A small motor and its leads on the left of a welding robot's elbow need a shield against spatter and knocks. The elbow offers a flat face with two M4 threads 20 mm apart on a level line; from the front thread, the motor's axis runs rearward 46 mm higher and 18 mm inside the face, its body reaches from 53 to 133 mm behind and its plastic encoder cap, which has a plug of its own, to 157 mm, the corners of its seat stand up to 22 mm proud of the face, a 14 mm sleeve of leads enters from the front about 12 mm higher, centred 8 mm off the face, and the motor's own two 5 mm leads come up from below, more than 70 mm behind. An oil sight glass with a 26 mm head, 16 mm ahead of the front thread and 54 mm higher, must stay in view. We need 1,500 a year.

The shield carries only itself, so 1.52 mm DC01 sheet, laser cut and bent, is enough; a moulded hood would need a tool for 1,500 pieces.

Its flat face stands 25 mm off the elbow on spacer sleeves over the two threads. That leaves 3 mm to the corners of the motor's seat. The face is 172 mm long and ends 160 mm behind the front thread, 3 mm beyond the end of the encoder cap; a face 32 mm shorter would leave the cap and its plug bare to spatter and knocks. The wire feeder's 8 mm sensor lead, as laid, crosses the rear of the face and top flange. The feeder's designer is asked to move the lead's hole in the control box 7 mm toward the elbow, and to lead it up round the encoder cap, inside the hood, where the 17 mm between cap and sheet leave it 4 mm on each side.

The 22 mm flanges at the front and bottom reach to within 1.4 mm of the elbow and close the gap to spatter. They are interrupted on purpose: the front is open for 39 mm where the sleeve enters, and the bottom has no flange beyond 48 mm behind the front thread, where the motor's leads come up. The sleeve slants upward as it enters, and would press about 1 mm onto the cut end of the flange below it if that flange were 15 mm high; it is 10 mm high, which clears that edge by 2 mm. Above the opening the front steps back 16 mm, which leaves 4 mm to the head of the sight glass.

Both screws are at the front, so a 14 mm flange along the top stiffens the free rear end. The sheet has no spare holes: nothing on this robot would use them, and two in each hood would need rubber plugs against spatter, 3,000 a year.

The model, in CadQuery:

```python
"""Motor hood.

X points forward, Y out of the elbow's face and Z up; the front thread is at (-22, 82, 178).
"""

import math
import cadquery as cq

CLEARANCE = 4.5  # M4
SPACER = 25  # length of the sleeves that the hood stands on
THIN = 1.52
THIN_RADIUS = 1.6
ELBOW_LEFT = 82
BOX_FACE = ELBOW_LEFT + SPACER  # inside of the hood's flat face
MOTOR_HOOD_BOLTS = [(-22, 178), (-42, 178)]


def flange(a, b, length, corner=3):
    """A flange with its bend, from the edge a to b of the flat face, which has the outside on its left."""
    width = math.dist(a, b)
    along = cq.Vector(b[0] - a[0], 0, b[1] - a[1]).normalized()
    outward = cq.Vector(0, -1, 0).cross(along)
    outer = THIN + THIN_RADIUS
    half = math.sqrt(0.5)
    return (
        cq.Workplane(cq.Plane((a[0], BOX_FACE + THIN, a[1]), outward, along))
        .moveTo(0, 0)
        .threePointArc((outer * half, outer * (1 - half)), (outer, outer))
        .lineTo(outer, outer + length)
        .lineTo(THIN_RADIUS, outer + length)
        .lineTo(THIN_RADIUS, outer)
        .threePointArc((THIN_RADIUS * half, outer - THIN_RADIUS * half), (0, THIN))
        .close()
        .extrude(width)
        .faces("<Y")
        .edges(cq.selectors.ParallelDirSelector(outward))
        .fillet(corner)
    )


def motor_hood_panel():
    """It ends 3 mm beyond the encoder cap; the sleeve of leads enters over the lower front flange."""
    hood = (
        cq.Workplane("XZ", origin=(0, BOX_FACE + THIN, 0))
        .polyline([(-182, 165), (-10, 165), (-10, 204), (-26, 214), (-26, 256), (-182, 256)])
        .close()
        .extrude(THIN)
        .pushPoints(MOTOR_HOOD_BOLTS)
        .circle(CLEARANCE / 2)
        .cutBlind(THIN)
    )
    for a, b in [((-12, 165), (-70, 165)), ((-10, 177), (-10, 167)), ((-26, 254), (-26, 216))]:
        hood = hood.union(flange(a, b, 22))
    return hood.union(flange((-182, 256), (-28, 256), 14))


result = motor_hood_panel()
```
